Needed: 120 a year of the foot that holds an underwater thruster off its mounting plate. The motor's axis is the datum.

1. The motor housing is 80 mm across here. It has a shallow keyway with round ends, 80.3 mm long (along the axis) and 20.3 mm wide, with its floor 37.5 mm from the axis.
2. The housing wall is too thin for threads. Two bought band clamps, 12 mm wide, go round it, 20 mm to each side of the keyway's middle, and must hold this part too.
3. The mounting plate's face is 130 mm from the axis. It has two 9 mm holes for M8 screws, 52 mm apart along the axis, which reach up to 18 mm past it.
4. Peak thrust is 490 N along the axis, either way, and peak torque 6.4 N·m.
5. The propeller's stream flows past it, so it should block little. Seawater.

Thrust acts 130 mm above the plate, so the foot must resist 490 × 0.13 = 64 N·m along the stream, and little across it. That calls for a fin set edge on: 80 mm long with the flow and 20 mm wide, with round edges that also fit the keyway. Acetal flat bar is sawn to 92.5 mm, and the edges and slots are milled. It needs no coating, and the threads hold in it.

The foot tips about one end, and the far screw, 66 mm away, carries about 930 N. The M8 threads are 22 mm deep, more than the screws' reach.

Two slots of 19 x 7 mm pass the bands through the fin. Their upper sides lie 48 mm from the axis, so 10.5 mm of acetal is left under the keyway. As the bands tighten, they pull the fin into the keyway, which then takes the thrust and keeps the motor from turning.

CAD program (OpenSCAD, mm):

```openscad
// Pedestal.

$fn = 96;

SIDES = [-1, 1];  // either way along the motor's axis
PITCH = 1.25;  // M8
CORE = 6.8;
STAND = 130;  // from the motor's axis to the mounting plate
FIN = [80, 20];
KEY_Y = -37.5;
FOOT_SCREW = 26;
STRAP_Z = 20;
STRAP_Y = -48;
STRAP_SLOT = [19, 7];
eps = 0.01;

// A slot along y, by its overall length and width.
module slot(size) {
    hull()
        for (s = SIDES)
            translate([0, s * (size[0] - size[1]) / 2])
                circle(d = size[1]);
}

// Drilled up from the origin.
module drill(d, depth) {
    translate([0, 0, -eps])
        cylinder(d = d, h = depth + eps);
}

// Blind tapped hole, drilled three pitches deeper.
module tap(d, depth) {
    drill(d, depth);
    drill(CORE, depth + ceil(3 * PITCH));
}

difference() {
    translate([0, KEY_Y, 0])
        rotate([90, 0, 0])
            linear_extrude(STAND + KEY_Y)
                slot(FIN);

    for (s = SIDES) {
        rotate([90, 0, 90])
            linear_extrude(2 * FIN[1], center = true)
                translate([STRAP_Y - STRAP_SLOT[1] / 2, s * STRAP_Z])
                    slot(STRAP_SLOT);

        translate([0, -STAND, s * FOOT_SCREW])
            rotate([-90, 0, 0])
                tap(8, 22);
    }
}
```
